Chips that get under the legs of a linear carriage reach its balls. This seal closes the gap between one leg and the rail's foot.

Origin: rail middle (y), leg underside (z), in mm.
- Rail foot: a ground 45° flare from (6.6, 1.9) to (10, -1.5), sliding past at up to 2.5 m/s.
- Carrier: a stainless strip with a flat underside at z 0.9, from y 10.2 to 13.2, 66.5 long. Beyond y 12 it rests on ledges and must stay bare.
- At each end stands the rubber face of an end seal; the two faces are 67.0 apart, and no gap may stay open there.
- Nothing may hang lower than z -1.
- Drag: no more than 3 N for each seal.
- Grease, coolant mist, -10 to +80 °C.

Yearly need: 200,000.

Low drag with a sure touch calls for a thin, soft blade rather than a pressed block. Nitrile rubber stands the grease, and curing it onto the strip saves a separate fixing.

The blade's free part is about 2 long and tapers from 0.75 to 0.65 thick. Its tip reaches y = 8.15, where the flare stands 0.35 above the blade's underside, so the rail bends the tip up by that much. I estimate about 1.5 N of drag, to be tested.

The heel is 0.9 thick and bonds to the strip out to y = 12, which leaves the rest bare for its ledges. The blade's push also holds the strip up against the body. The underside is flat at z = 0.

At 67.2 long, the seal presses 0.1 into each end seal, which closes the corner.

CAD program (FreeCAD, mm):

```python
"""Side seal. A thin blade that bends up on the flare of the rail's foot and presses its carrier strip onto the body. Its ends press on the end seals.
The origin is at mid-length on the strip's outer lower edge, at y 13.2, z 0.9 from the brief's datum."""

import FreeCAD as App
import Part
from FreeCAD import Vector

PLAY = 0.1
LENGTH = 50
CAP_LENGTH = 8.5
WEB_Y = 13.2
WEB_Z = 0.9
BLADE_TIP_Y, BLADE_TIP, BLADE_ROOT_Y, BLADE_ROOT, BLADE_HEEL_Y = 8.15, 0.65, 10.2, 0.75, 12  # the rail lifts the tip by 0.35
BLADE = [(BLADE_TIP_Y, 0), (BLADE_HEEL_Y, 0), (BLADE_HEEL_Y, WEB_Z), (BLADE_ROOT_Y + WEB_Z - BLADE_ROOT, WEB_Z),
         (BLADE_ROOT_Y, BLADE_ROOT), (BLADE_TIP_Y, BLADE_TIP)]


def section(points, x, y, z):
    """Across the rail, for a piece whose own origin lies at y, z of the carriage."""
    corners = [Vector(x, py - y, pz - z) for py, pz in points]
    return Part.Face(Part.makePolygon(corners + corners[:1]))


half_length = LENGTH / 2 + CAP_LENGTH + PLAY
seal = section(BLADE, -half_length, WEB_Y, WEB_Z).extrude(Vector(2 * half_length, 0, 0))

result = seal
Part.show(result)
```
